Five hinges in a knee exerciser's linkage need the same pin, so 3,000 a year.

Each hinge is a fork with its outer faces 16 mm apart and an 8.2 mm slot. In the slot sits a lug with two PTFE-lined bushes, 8 mm over their flanges. All bores are 6 mm. The pin must come out for service with simple hand tools, from one side. Keep within 4 mm of each outer face and 7 mm of the axis.

The hinge rocks slowly through up to 130° under as much as 1,750 N across the pin. It has no seals and no grease, and is wiped down with disinfectant.

In double shear each section carries 875 N on 28 mm², or 31 MPa. Bending between cheek and bush is about 3.5 N m on 21 mm³, near 170 MPa, below the roughly 240 MPa at which 303 stainless yields. That steel also turns freely and needs no plating, which would change the fit.

The shank is 5.98 mm, a sliding fit in the 6 mm bores. A head 10 mm across and 1.8 thick stops it on one side. On the other, a groove 5 mm in diameter and 0.75 wide takes a standard E-clip, which a screwdriver removes. The groove starts 16.2 mm under the head, so the 16 mm fork has 0.2 mm of play and isn't squeezed. A 1.7 mm tail backs the clip, and its 0.5 mm chamfer leads the pin through the bushes without scraping their lining.

The part in CadQuery (millimetres):

```python
"""Pivot pin."""

import cadquery as cq

LEAD_IN = 0.5
PIN_D, PIN_HEAD, PIN_HEAD_T, PIN_GRIP, PIN_GROOVE, PIN_GROOVE_W, PIN_TAIL = 5.98, 10, 1.8, 16.2, 5, 0.75, 1.7  # groove for DIN 6799 5

PIN_L = PIN_GRIP + PIN_GROOVE_W + PIN_TAIL
PIN_OUTLINE = [(0, PIN_HEAD_T), (PIN_HEAD / 2 - LEAD_IN, PIN_HEAD_T), (PIN_HEAD / 2, PIN_HEAD_T - LEAD_IN), (PIN_HEAD / 2, 0), (PIN_D / 2, 0), (PIN_D / 2, LEAD_IN - PIN_L), (PIN_D / 2 - LEAD_IN, -PIN_L), (0, -PIN_L)]

groove = (
    cq.Workplane("XY")
    .workplane(offset=-PIN_GRIP)
    .circle(PIN_HEAD / 2)
    .circle(PIN_GROOVE / 2)
    .extrude(-PIN_GROOVE_W)
)

pin = (
    cq.Workplane("XZ")
    .polyline(PIN_OUTLINE)
    .close()
    .revolve(360, (0, 0, 0), (0, 1, 0))
    .cut(groove)
)

result = pin
```
